This piece joins a rover's hanging drill motor to the block it hangs from, and holds the upper ends of four M10 rods that guard and brace the motor; 20 are built a year for dusty outdoor work. From the motor's axis, the block above has a foot 57 mm in x by 50 mm in y with M8 threads at (±17, ±14), the motor's flat 178 mm top face below has four M8 threads on a 140 mm circle, the rods stand on a 250 mm circle, both sets on the x and y axes, and a 16 mm sensor plug rises at (50, 50). A side force of 200 N acts 1.06 m below, and weight at the arm's tip costs lifting force.

The motor's face lies flat against the underside, so the screws up into the block must finish flush. M8 countersinks are 4.5 mm deep, and an 8 mm plate leaves 3.5 mm under them.

The side force brings 212 N m. Across the 140 mm screw circle that is 1.5 kN, acting 41 mm outside the block's foot. Over a 50 mm width it bends the plate to 1,510 × 41.5 / 533 mm³ = 118 MPa if the rods take nothing. 6061-T6 yields at about 240 MPa.

The disc is 280 mm across, which leaves 9.5 mm outside the rod holes. Four curved slots between the rods, 30 mm wide, remove about 0.34 kg. They leave spokes 35 mm wide to the rods and a 13 mm rim.

A 20 mm hole clears the sensor plug. The outline, slots and holes are laser-cut in one pass. The plate is then tumbled, countersunk and powder coated.

The model, in build123d:

```python
"""Cage plate."""

import math
from build123d import *

Z = Vector(0, 0, 1)
CUT = Mode.SUBTRACT
SIDES = (1, -1)
CLEAR = {3: 3.2, 4: 4.5, 5: 5.5, 6: 6.6, 8: 9, 10: 11}  # clearance holes
SUNK = 2.24  # ISO 10642 head over the thread's diameter


def sin(degrees):
    return math.sin(math.radians(degrees))


def cos(degrees):
    return math.cos(math.radians(degrees))


def ring(radius, count, start=0):
    return [(radius * cos(start + k * 360 / count), radius * sin(start + k * 360 / count)) for k in range(count)]


def corners(x, y):
    return [(a * x, b * y) for a in SIDES for b in SIDES]


HANGER_SCREWS = corners(17, 14)
CAGE_D = 280
CAGE_T = 8
CAGE_RODS = ring(125, 4)
CAGE_SLOT_R, CAGE_SLOT_W, CAGE_SLOT_ARC = 112, 30, 56  # between the rods, to lighten the head
DRILL_SCREWS = ring(70, 4)
SENSOR_AT = (50, 50)


def frame(origin, z=Z, x=None):
    return Location(Plane(origin, x_dir=x, z_dir=z))


def disc(d, start, end, at=((0, 0),), mode=Mode.ADD):
    with Locations(*[(*p, (start + end) / 2) for p in at]):
        Cylinder(d / 2, abs(end - start), mode=mode)


def holes(d, points, plane=Plane.XY, depth=40):
    """Round holes through a wall that lies about the plane."""
    with Locations(*[plane.location * Pos(*p) for p in points]):
        Cylinder(d / 2, depth, mode=CUT)


def countersunk(d, places):
    with Locations(*places):
        CounterSinkHole(CLEAR[d] / 2, SUNK * d / 2, 40, 90)


with BuildPart() as plate:
    disc(CAGE_D, 0, CAGE_T)
    holes(CLEAR[10], CAGE_RODS)
    holes(CLEAR[8], DRILL_SCREWS)
    holes(20, [SENSOR_AT])
    with BuildSketch():
        with BuildLine(mode=Mode.PRIVATE) as middle:
            CenterArc((0, 0), CAGE_SLOT_R, -CAGE_SLOT_ARC / 2, CAGE_SLOT_ARC)
        with PolarLocations(0, len(CAGE_RODS), 45):
            SlotArc(middle.edge(), CAGE_SLOT_W)
    extrude(amount=CAGE_T, mode=CUT)
    countersunk(8, [frame((*p, 0), -Z) for p in HANGER_SCREWS])

result = plate.part
```
